Two arms carry the fence of a grooving plane, so 80 are needed a year. Along the arm's axis, from the front of its landing on the fence, come a 14.5 mm thick nut, the plane's body with a plain 22.5 mm hole 54 mm long, and an outer nut that must keep 24 mm of thread after the body has travelled 108 mm; both nuts suit a thread of 22 mm over the crests, 18 mm core and 3.4 mm pitch, and are tightened by hand to 5 Nm. The fence's top lies 38 mm to one side of the axis, with a 4.2 mm hole 14 mm behind the datum for a countersunk 4 × 35 mm wood screw through 12 mm of fence, and decorative tips with sockets 8 mm wide and 11 mm deep cover both ends, the one at the nuts' end being 17.5 mm across so that the nuts pass over it.

The lengths add up to 14.5 + 54 + 108 + 24.5 = 201 mm of stem, plus a 5 mm tapered lead. Hand tightening pulls about 1.1 kN (5 Nm / (0.2 × 22 mm)), only 4.5 MPa on the core, so hard maple is ample and light.

Foot and stem are one piece with the grain along the stem, where the pull is. The foot's drop to the fence is then short-grained, so it is kept thick: 28 × 23 mm at the seat. The screw enters it across the grain, which holds better than end grain.

The foot is routed, the stem and thread turned, and the arm oiled. Crests about 0.5 mm wide resist chipping, and a 3 mm run-out beside the foot lets the threading tool stop. The tenons are 7.9 mm across and 10 mm long, which leaves room for glue.

The part in CadQuery (millimetres):

```python
"""Arm."""

from math import radians, tan
import cadquery as cq

THREAD_D, PITCH = 22, 3.4
THREAD_DEPTH = 2
THREAD_TIP = 0.6
THREAD_ANGLE = 60
STEM_L, STEM_LEAD, STEM_END_D = 206, 5, 17.5
RELIEF = 3  # run-out for the threading tool at the foot
TENON_D, TENON_L, GLUE = 8, 10, 0.1  # tenons for cap and finial
FOOT_L = 52
FOOT_W = 23
FOOT_DROP = 38
FOOT_SEAT = 28
FOOT_FACET = 6.5
FOOT_SIDE = [(-FOOT_W / 2, 0), (-FOOT_W / 2, -FOOT_L), (10, -FOOT_L), (10.5, -48.5, 2.7), (19, -46, 8), (22, -37, 7), (31, -34),
             (33, -FOOT_SEAT, 2.7), (FOOT_DROP, -FOOT_SEAT), (FOOT_DROP, 0)]
ROOT_D = THREAD_D - 2 * THREAD_DEPTH
FENCE_PILOT = (2.8, 24)


def thread_grooves(root_d, outward, length):
    """The turns of a right-hand V-groove that opens outward (1) or inward (-1) from root_d."""
    root, rise = root_d / 2, THREAD_DEPTH + 0.2
    mouth, half = root + outward * rise, THREAD_TIP / 2 + rise * tan(radians(THREAD_ANGLE / 2))
    path = cq.Wire.makeHelix(PITCH, PITCH, root)
    groove = (
        cq.Workplane("XZ")
        .polyline([(root, -THREAD_TIP / 2), (mouth, -half), (mouth, half), (root, THREAD_TIP / 2)])
        .close()
        .sweep(path, isFrenet=True)
        .val()
    )
    return [groove.moved(cq.Location((0, 0, k * PITCH))) for k in range(-1, int(length / PITCH) + 2)]


arm = (
    cq.Workplane("YZ")
    .polyline([(0, RELIEF), (THREAD_D / 2, RELIEF), (THREAD_D / 2, STEM_L - STEM_LEAD), (STEM_END_D / 2, STEM_L), (0, STEM_L)])
    .close()
    .revolve(360, (0, 0, 0), (0, 1, 0))
)
for groove in thread_grooves(ROOT_D, 1, STEM_L):
    arm = arm.cut(groove, clean=False)
arm = arm.union(cq.Workplane("XY").circle(STEM_END_D / 2).extrude(RELIEF))

foot = (
    cq.Workplane("YZ")
    .polyline([c[:2] for c in FOOT_SIDE])
    .close()
    .extrude(FOOT_W / 2, both=True)
)
for y, z, radius in [c for c in FOOT_SIDE if len(c) > 2]:
    foot = foot.edges(cq.selectors.NearestToPointSelector((0, y, z))).fillet(radius)
foot = foot.edges("|Z").edges("<Y").chamfer(FOOT_FACET)
arm = arm.union(foot)

for z in (STEM_L, -FOOT_L - TENON_L):
    arm = arm.union(cq.Workplane("XY", origin=(0, 0, z)).circle((TENON_D - GLUE) / 2).extrude(TENON_L))

pilot = (
    cq.Workplane("XZ", origin=(0, FOOT_DROP, -FOOT_SEAT / 2))
    .circle(FENCE_PILOT[0] / 2)
    .extrude(FENCE_PILOT[1])
)

result = arm.cut(pilot)
```
